This is the inner link of a SCARA robot. Datum: the shoulder axis, on the link's underside; x runs to the elbow at 260.

Shoulder hub, below: 30 mm spigot 3 high, six M6 screws from above on a 50 mm circle, 4 mm dowel at x = 42.
Elbow hub, seated at height 39: 16 mm spigot 3 high, six M5 screws from below on a 27 mm circle, dowel at x = 273.5. A housing turns at height 40.

Two stop blocks with round-ended keys, 42 across the link by 12: one below at x = 63, key 4 deep, 7 kN; one on top at x = 215.5, key 8 deep, 4 kN (estimates). Each has two M5 screws at y = ±15.

4 mm zero-setting pins pass at (58, -24) and (216, -29).

The elbow brings 155 N and 32 N·m. Splash zone; 600 a year.

Everything that locates the two axes should come from one piece, so I mill the link from 6061 flat bar, underside first, and anodise it. It is 39 mm high, as the hubs demand, and 74 wide with round ends.

A pocket from x = 85 to 205, 50 wide and 26 deep, saves 0.4 kg. It opens downward, so no water stands in it. It leaves a 13 mm roof and 12 mm walls. At its shoulder end the moment is 155 × 0.175 + 32 = 59 N·m, and the stress 59,000 × 24.8 / 193,000 = 8 MPa.

The stops' blows go into the ends of milled slots, not into screws. At the shoulder, 7 kN on 12 × 4 mm is 146 MPa, about half of the alloy's yield.

The M6 heads sink 6.5 mm into the top. The elbow's M5 heads sink 15 mm from below.

The model, in FreeCAD:

```python
"""First arm."""

import math
import FreeCAD as App
import Part
from FreeCAD import Vector

LINK_1 = 260
Z_ARM_1 = 279
Z_ARM_1_TOP = 318
PITCH = {2.5: 0.45, 3: 0.5, 4: 0.7, 5: 0.8, 6: 1, 8: 1.25}
CLEAR = {2.5: 2.9, 3: 3.4, 4: 4.5, 5: 5.5, 6: 6.6, 8: 9}  # ISO 273, medium
COUNTERBORE = {2.5: 5, 3: 6.5, 4: 7.5, 5: 9.5, 6: 11}
DRILL_POINT = 140
LEAD_IN = 0.5
DOWEL_D = 4
DOWEL_DEPTH = 5.5


def circle_of(count, diameter, first=0):
    """Points evenly spaced on a bolt circle."""
    return [polar(diameter / 2, first + 360 * k / count) for k in range(count)]


def polar(radius, angle):
    return (radius * math.cos(math.radians(angle)), radius * math.sin(math.radians(angle)))


def both_sides(*points):
    return [(x, side * y) for x, y in points for side in (1, -1)]


def about(x, points):
    return [(x + u, v) for u, v in points]


STOP_T = 12
STOP_NOSE_W = 10
PAD_L = 16
STOP_W = STOP_NOSE_W + 2 * PAD_L
SHOULDER_STOP_X = 63
SHOULDER_KEY, ELBOW_KEY = 4, 8  # each block is keyed so deep into the first arm
JIG_HOLE = (58, -24)
JIG_D = 4
REDUCER_25 = dict(out=63, body=86, flange=107, pilot=67, centre=20, seat=29, back=39, bolts=(8, 5, 96), out_bolts=(6, 6, 50), plate=10)
REDUCER_17 = dict(out=42, body=63, flange=79, pilot=48, centre=10, seat=25, back=33, bolts=(8, 4, 71), out_bolts=(6, 5, 27), plate=8)
HUB_SPIGOT_L = 3
ARM_1_W = 74
ARM_1_POCKET, SHOULDER_SPIGOT_D, ELBOW_SPIGOT_D = (85, 205, 50, 26), 30, 16  # from, to, width, depth
SHOULDER_SINK, ELBOW_SINK, AXIS_HOLE_D, HUB_DOWEL = 6.5, 15, 5, (42, 0)
STOP_SCREWS, ELBOW_STOP_SINK = both_sides((0, 15)), 14
ELBOW_STOP_X = 44.5
ELBOW_DOWEL = (REDUCER_17["out_bolts"][2] / 2, 0)  # between hub and first arm
ELBOW_JIG_HOLE = (-44, -29)  # from the elbow; a pin through the first arm into the elbow housing sets the elbow's zero


def top(z, points):
    return [(Vector(x, y, z), Vector(0, 0, -1)) for x, y in points]


def under(z, points):
    return [(Vector(x, y, z), Vector(0, 0, 1)) for x, y in points]


def holes(places, *steps, point=False, lead_in=0):
    """Cutters for stepped holes (diameter, depth) that go in along each place's direction."""
    cutters = []
    for mouth, inward in places:
        depth = lead_in
        if lead_in:
            radius = steps[0][0] / 2
            cutters.append(Part.makeCone(radius + lead_in, radius, lead_in, mouth, inward))
        for diameter, to in steps:
            cutters.append(Part.makeCylinder(diameter / 2, to - depth, mouth + inward * depth, inward))
            depth = to
        if point:
            radius = steps[-1][0] / 2
            tip = radius / math.tan(math.radians(DRILL_POINT / 2))
            cutters.append(Part.makeCone(radius, 0, tip, mouth + inward * depth, inward))
    return cutters


def tapped(places, size, depth):
    return holes(places, (size, depth), (round(size - PITCH[size] + 0.001, 2 if size < 3 else 1), depth + 2 * PITCH[size]), point=True)


def counterbored(places, size, sink, through):
    return holes(places, (COUNTERBORE[size], sink), (CLEAR[size], through))


def dowel_holes(places, diameter=DOWEL_D, depth=DOWEL_DEPTH):
    return holes(places, (diameter, depth), (diameter - 0.2, depth + 1), point=True)


def bolt_circle(bolts, turn=0.5):
    count, _, diameter = bolts
    return circle_of(count, diameter, turn * 360 / count)


def slot(a, b, width, height):
    """Upright prism with round ends about a and b."""
    along = (b - a).normalize()
    tip = along * (width / 2)
    side = Vector(-tip.y, tip.x, 0)
    outline = Part.Wire([
        Part.LineSegment(a - side, b - side).toShape(),
        Part.Arc(b - side, b + tip, b + side).toShape(),
        Part.LineSegment(b + side, a + side).toShape(),
        Part.Arc(a + side, a - tip, a - side).toShape(),
    ])
    return Part.Face(outline).extrude(Vector(0, 0, height))


def stop_key(x, low, high):
    reach = (STOP_W - STOP_T) / 2
    return slot(Vector(x, -reach, low), Vector(x, reach, low), STOP_T, high - low)


height = Z_ARM_1_TOP - Z_ARM_1
start, end, width, depth = ARM_1_POCKET

part = slot(Vector(0, 0, 0), Vector(LINK_1, 0, 0), ARM_1_W, height)
pocket = Part.makeBox(end - start, width, depth, Vector(start, -width / 2, 0))
pocket = pocket.makeFillet(10, [e for e in pocket.Edges if e.BoundBox.ZLength > depth / 2])
part = part.cut(pocket)
part = part.cut(holes(under(0, [(0, 0)]), (SHOULDER_SPIGOT_D, HUB_SPIGOT_L + 0.5), lead_in=LEAD_IN))
part = part.cut(holes(top(height, [(LINK_1, 0)]), (ELBOW_SPIGOT_D, HUB_SPIGOT_L + 0.5), lead_in=LEAD_IN))
part = part.cut(counterbored(top(height, bolt_circle(REDUCER_25["out_bolts"])), 6, SHOULDER_SINK, height))
part = part.cut(counterbored(under(0, about(LINK_1, bolt_circle(REDUCER_17["out_bolts"]))), 5, ELBOW_SINK, height))
part = part.cut(dowel_holes(top(height, [(0, 0)]), AXIS_HOLE_D, 8))
part = part.cut(holes(top(height, [JIG_HOLE] + about(LINK_1, [ELBOW_JIG_HOLE])), (JIG_D, height)))
part = part.cut(dowel_holes(under(0, [HUB_DOWEL]) + top(height, about(LINK_1, [ELBOW_DOWEL]))))
part = part.cut(stop_key(SHOULDER_STOP_X, 0, SHOULDER_KEY))
part = part.cut(tapped(under(SHOULDER_KEY, about(SHOULDER_STOP_X, STOP_SCREWS)), 5, 12.5))
part = part.cut(stop_key(LINK_1 - ELBOW_STOP_X, height - ELBOW_KEY, height))
part = part.cut(counterbored(under(0, about(LINK_1 - ELBOW_STOP_X, STOP_SCREWS)), 5, ELBOW_STOP_SINK, height))

result = part
Part.show(result)
```
